This rod carries the diamond of a micro hardness tester and slides vertically, dry, in two sapphire jewels of 3 bore at z = 0 to 2 and 50.5 to 52.5, with 0.005 of play and a stroke of 1.2 downward. A weight shaft lands on its upper end at z = 57.8 with up to 9.7 N; an M2 lifting cap takes z = 53.8 to 57.8, an M3 stop collar z = -5 to 0, and an M3 diamond holder begins at z = -5.5, with the diamond's shank reaching up to z = -11.5 inside it. Rod and attached parts make the 10 gf test force, true to 0.1 g, and the attached parts weigh 6.5 g; 120 rods are needed a year.

At 10 gf, friction and mass error together have only 0.1 gf, so the guide's fit and the rod's weight decide the design.

The rod is turned from 420 stainless, hardened to 50 HRC, ground, and lapped to 2.995 for its jewels. Hard steel keeps that size against sapphire and under the landing weight shaft, and stainless needs no oil, which would hold the rod back.

The lapped land runs from z = 0 to 53.8. With the rod 1.2 down it still ends at 52.6, just past the upper jewel.

Below it are 10 of M3 thread, shared by collar and holder, ending 0.5 short of the diamond's shank. Above it are 3 of M2. A 1 wide undercut behind each thread lets cap and collar reach the land. The upper one, 1.4 across, is the weakest section: 9.7 N / 1.54 mm² = 6.3 MPa.

Threads cut, about 450 mm³ at 7.75 g/cm³ gives the 3.5 g required.

CAD program (CadQuery, mm):

```python
"""Indenter rod. Its z = 0 lies 20.5 above the brief's, so the lower jewel's underside is at z = -20.5 here."""

import cadquery as cq

BODY_LOW = -20.5
ROD_D = 3
ROD_LOW = -31.5
SLEEVE_TOP = 35.8
ROD_CAP_D = 2
ROD_CAP_T = 1.5
ROD_NECK = 2.5
ROD_LAPPED = ROD_D - 0.005

shoulder = SLEEVE_TOP - ROD_NECK
# M3 below, M2 above; the weight shaft bears on its hardened end
rod = (
    cq.Workplane("XZ")
    .polyline([
        (0, ROD_LOW),
        (ROD_D / 2, ROD_LOW),
        (ROD_D / 2, BODY_LOW - 1),
        (2.3 / 2, BODY_LOW - 1),
        (2.3 / 2, BODY_LOW),
        (ROD_LAPPED / 2, BODY_LOW),
        (ROD_LAPPED / 2, shoulder),
        (1.4 / 2, shoulder),
        (1.4 / 2, shoulder + 1),
        (ROD_CAP_D / 2, shoulder + 1),
        (ROD_CAP_D / 2, SLEEVE_TOP + ROD_CAP_T),
        (0, SLEEVE_TOP + ROD_CAP_T),
    ])
    .close()
    .revolve(360, (0, 0), (0, 1))
    .faces("<Z or >Z")
    .edges()
    .chamfer(0.3)
)

result = rod
```
